Under a twist-locked cup on a grill pan, two of these take up the lock's play and hold the turn with a click. That makes 100,000 a year.

Sizes are from the cup's axis and the flat underside of its floor:
- The floor is flat to radius 28 mm. A lock disc of radius 20 mm, 0.8 mm thick, is fixed to it, with two opposed tabs 12 mm wide; each spring works midway between them.
- Locked, the pan's seat is 1.0 mm below the floor. It has a 2.1 mm hole at radius 25.5 mm, to be entered by 0.3 mm.
- Under a bird the seat comes up to 0.8 mm, and the disc, not the spring, must take the load.
- Together the two must lift 2 N of cup and fittings, with force to spare.
- Washing: cloths must not snag, and a fingertip may press with 20 N.
- Roasting at 180 to 230 °C, with dry spells at 300 °C.

A cantilever would have a tip to catch cloths, so I use a bow held at both ends: 140° of a 25 mm radius, 5 mm wide, which passes outside the disc. It is 0.35 mm 301 spring strip, blanked and bent in a progressive die. Both ends lie flat for a laser weld that stops short of the bend and spares its temper.

From a bend line 12 mm from the axis the bow slopes down 2.3°. A pip in its middle, 0.4 mm high with 45° flanks, then reaches 1.3 mm below the floor, 0.3 mm into the hole. Its 1.5 mm tip fits the hole at exactly that depth.

The die bends the bow 3° further than it sits, which preloads it by 13.5 × tan 3° = 0.7 mm. I estimate 2.6 N each, to be tested. Pressed flat, strip and pip are 0.75 mm, so the disc carries the bird and the cup's floor stops a fingertip. Force after spells at 300 °C needs a heat trial.

The part in FreeCAD (millimetres):

```python
"""Click spring, drawn upside down: z points down from the underside of the cup's floor. A bow with a pip in its middle; both ends lie flat and are welded to the cup, so there is no tip to snag."""

import FreeCAD as App
import Part
from FreeCAD import Vector
from math import atan2, cos, degrees, radians, sin, tan

PLATE_T = 0.8
LOCK_PLAY = 0.2  # the click springs lift the empty cup by this until the disc's tabs bear under the seat; a bird presses the plate down on the seat
SPRING_R, SPRING_ARC, SPRING_W, SPRING_T = 25, 140, 5, 0.35
BOW_ROOT = 12
BOW_CORNER = 2
PIP_D, PIP_H, PIP_R, CLICK_DEPTH = 1.5, 0.4, 25.5, 0.3  # strip and pip together are thinner than the lock plate
BOW_H = PLATE_T + LOCK_PLAY + CLICK_DEPTH - PIP_H - SPRING_T  # from the cup's floor, at the pip
BOW_SLOPE = degrees(atan2(BOW_H, PIP_R - BOW_ROOT))


def wall_section(root, reach, slope, corner, thickness):
    """The section of a formed sheet, from the line of one of its faces."""
    a = radians(slope)
    bend = root - corner * tan(a / 2)  # where the flat ends and the bend begins
    rise = (reach - root) * tan(a)

    def on_bend(radius, angle):
        return Vector(bend + radius * sin(angle), 0, corner - radius * cos(angle))

    inside = corner - thickness
    start = Vector(0, 0, 0)
    bend_start = Vector(bend, 0, 0)
    bend_end = on_bend(corner, a)
    end = Vector(reach, 0, rise)
    end_top = Vector(reach - thickness * sin(a), 0, rise + thickness * cos(a))
    bend_end_top = on_bend(inside, a)
    bend_start_top = Vector(bend, 0, thickness)
    start_top = Vector(0, 0, thickness)
    edges = [
        Part.LineSegment(start, bend_start).toShape(),
        Part.Arc(bend_start, on_bend(corner, a / 2), bend_end).toShape(),
        Part.LineSegment(bend_end, end).toShape(),
        Part.LineSegment(end, end_top).toShape(),
        Part.LineSegment(end_top, bend_end_top).toShape(),
        Part.Arc(bend_end_top, on_bend(inside, a / 2), bend_start_top).toShape(),
        Part.LineSegment(bend_start_top, start_top).toShape(),
        Part.LineSegment(start_top, start).toShape(),
    ]
    return Part.Face(Part.Wire(edges))


def emboss(top_d, height):
    """A round boss with 45 degree flanks, standing on z = 0."""
    return Part.makeCone(top_d / 2 + height, top_d / 2, height)


def spring_outline():
    a = radians(SPRING_ARC / 2)
    inner, outer = SPRING_R - SPRING_W / 2, SPRING_R + SPRING_W / 2
    tip_x = SPRING_R * cos(a) - SPRING_W / 2 * sin(a)
    tip_y = SPRING_R * sin(a) + SPRING_W / 2 * cos(a)
    inner_start = Vector(inner * cos(a), -inner * sin(a), 0)
    inner_end = Vector(inner * cos(a), inner * sin(a), 0)
    outer_start = Vector(outer * cos(a), outer * sin(a), 0)
    outer_end = Vector(outer * cos(a), -outer * sin(a), 0)
    edges = [
        Part.Arc(inner_start, Vector(inner, 0, 0), inner_end).toShape(),
        Part.Arc(inner_end, Vector(tip_x, tip_y, 0), outer_start).toShape(),
        Part.Arc(outer_start, Vector(outer, 0, 0), outer_end).toShape(),
        Part.Arc(outer_end, Vector(tip_x, -tip_y, 0), inner_start).toShape(),
    ]
    return Part.Face(Part.Wire(edges))


def pip(z):
    return (
        emboss(PIP_D, PIP_H)
        .translated(Vector(0, 0, z))
        .rotated(Vector(0, 0, 0), Vector(0, 1, 0), -BOW_SLOPE)
        .translated(Vector(PIP_R, 0, BOW_H))
    )


reach = SPRING_R + SPRING_W
sheet = (
    wall_section(BOW_ROOT, reach, BOW_SLOPE, BOW_CORNER + SPRING_T, SPRING_T)
    .translated(Vector(0, -reach, 0))
    .extrude(Vector(0, 2 * reach, 0))
)
outline = spring_outline().translated(Vector(0, 0, -reach)).extrude(Vector(0, 0, 2 * reach))
spring = sheet.common(outline).fuse(pip(SPRING_T)).cut(pip(0)).removeSplitter()

result = spring
Part.show(result)
```
